A short curtain of thin film closes the upper end of a camera rover's tunnel. It hangs mainly from clips on two posts, and its clip holes there need backing.

- Curtain: soft white PP, 0.2 mm, yielding at about 10 MPa. It is 580 mm high at the posts, with gathers across its middle and a flat margin 157 mm wide at each side.
- Clips: 9.8 mm spigots with 30 mm heads, 67.5 mm in from the side edge, at 47.5, 300 and 555 mm above the bottom edge.
- The post behind is 45 mm wide.
- At the top, the curtain's full height begins 90 mm in from its side edge and runs outward.
- A gust pulls each clip with up to 25 N.
- The curtain must still hang softly.
- Twenty a year, outdoors.

A 25 N pull on a spigot in the bare film makes 25 / (0.2 x 9.8) = 13 MPa, above its yield. A little backing is enough: with 0.5 mm of PP sealed on, 0.7 mm shares the load and the stress falls to 3.6 MPa. Anything much thicker would make the curtain's edge stand stiff.

PP heat-seals to the PP film. Plain PP turns brittle in sunlight within a year or so, so the tape must be cut from a UV-stabilised grade. The tape is a plain strip cut flat, 45 mm wide like the post behind it, so it lies wholly on the flat margin and clear of the gathers. Its inner edge falls 90 mm from the curtain's side, just where the full height begins.

One strip of 580 mm backs all three holes and runs from the top edge to the bottom, which is quicker to place than three patches and keeps the holes in line. The holes are 10 mm, for the 9.8 mm spigots.

CAD program (build123d, mm):

```python
"""Skirt tape: backs the curtain's clip holes at one post.

y is the height above the ground, so the curtain's bottom edge lies at y = 1975; x = 0 is the line of the clips.
"""

from build123d import *

SECTION = 45
HALF = SECTION / 2
CLEAR_Z = 2000  # clear height under the cross rails
TAPE_T = 0.5
EDGE_W = 45
EYELET_D = 10
SKIRT_BOTTOM = 1975
SKIRT_TOP = 2555
SKIRT_LEVELS = (CLEAR_Z + HALF, 2275, 2530)


def film_sheet(size, middle, holes, thickness):
    """A flat sheet or tape on z = 0, with holes for the clips."""
    with BuildPart() as part:
        with BuildSketch():
            with Locations(middle):
                Rectangle(*size)
            with Locations(*holes):
                Circle(EYELET_D / 2, mode=Mode.SUBTRACT)
        extrude(amount=thickness)
    return part.part


bottom = SKIRT_BOTTOM
top = SKIRT_TOP
levels = SKIRT_LEVELS
thickness = TAPE_T

result = film_sheet((EDGE_W, top - bottom), (0, (top + bottom) / 2), [(0, z) for z in levels], thickness)
```
